For test trips, an operator pushes this button on the front of a 1000 V DC breaker, and it turns the trip bar inside. Heights h are in mm from the mounting panel.
- Front cover: outer face h 100, oval opening 9.3×6.6, inner stop face h 96.5.
- Case front below it: h 92, the stop for the pushed button.
- Well in the case: Ø6.3 down to h 83.5, then a Ø4.3 guide hole, 2 long.
- Return spring: outside Ø5.2, wire 0.4, standing in the well, 11 long at rest.
- Trip bar's paddle: top face h 71.2, met 10.7 from the bar's axis. It needs about 1.6 of push to release and must carry no load at rest.
- The bar resists with an estimated 50 N mm.
- It must be found at a glance, and not be pushed by something flat leaning on the cover.
- One per breaker, 50,000 a year.

The stroke follows from the two stop faces. A 2 mm flange rests under the cover at h 96.5 and lands on the case after 2.5 mm. The stem ends 0.2 mm above the paddle, so it doesn't load the bar at rest and still pushes it 2.3 mm, where 1.6 mm is enough.

The flange is 11 × 8.3 mm, 0.85 mm larger all round than the opening, so the spring can't push the button out. The spring bears under it, around a 3.8 mm stem that runs in the 4.3 mm guide hole. The force is small: 50 / 10.7 = 5 N at the paddle, plus the spring.

The head is 8.8 × 6.1 mm and stops 0.3 mm below the cover's face, out of reach of anything flat. To release the bar it must sink 0.3 + 0.2 + 1.6 = 2.1 mm below that face, and a fingertip can't follow it into an opening 6.6 mm wide. So the operator pushes it with a pen or a small screwdriver, and the breaker's instructions must say so. The stem's end is rounded, as the paddle tilts under it.

It is injection moulded in one piece from red flame-retardant polycarbonate, which insulates the operator and the tool from the works.

CAD program (build123d, mm):

```python
"""Trip button."""

from build123d import *

DRAFT, PLAY = 0.5, 0.2
SEAM = 70
BAND_H = 100
BUTTON_L = 8.8
BUTTON_W = 6.1
FLANGE_H = 94.5
FLANGE_T = 2
PADDLE_T = 2.4


def disc(d, *places):
    with BuildSketch() as s:
        with Locations(*places or [(0, 0)]):
            Circle(d / 2)
    return s.sketch


def oval(l, w, *places, angle=0):
    with BuildSketch() as s:
        with Locations(*places or [(0, 0)]):
            SlotOverall(l, w, rotation=angle)
    return s.sketch


def pad(sketch, start, end, taper=0, plane=Plane.XY, mode=Mode.ADD):
    """Extrudes a sketch between two levels; a positive taper narrows it on the way."""
    way, level = plane.z_dir * (end - start), plane.offset(start)
    prisms = extrude(level * sketch, way.length, dir=way.normalized(), mode=Mode.PRIVATE).solids()
    if taper:
        prisms = [s.draft(s.faces().filter_by(plane, reverse=True), Plane(level.origin, z_dir=way), taper) for s in prisms]
    add(prisms, mode=mode)


with BuildPart() as p:
    pad(oval(BUTTON_L + 2.2, BUTTON_W + 2.2), FLANGE_H, FLANGE_H + FLANGE_T)
    pad(oval(BUTTON_L, BUTTON_W), FLANGE_H + FLANGE_T, BAND_H - 0.3, 1)
    fillet(p.edges().group_by(Axis.Z)[-1], 0.5)
    pad(disc(3.8), FLANGE_H, SEAM + PADDLE_T / 2 + PLAY, DRAFT)
    fillet(p.edges().group_by(Axis.Z)[0], 1.2)

result = p.part
```
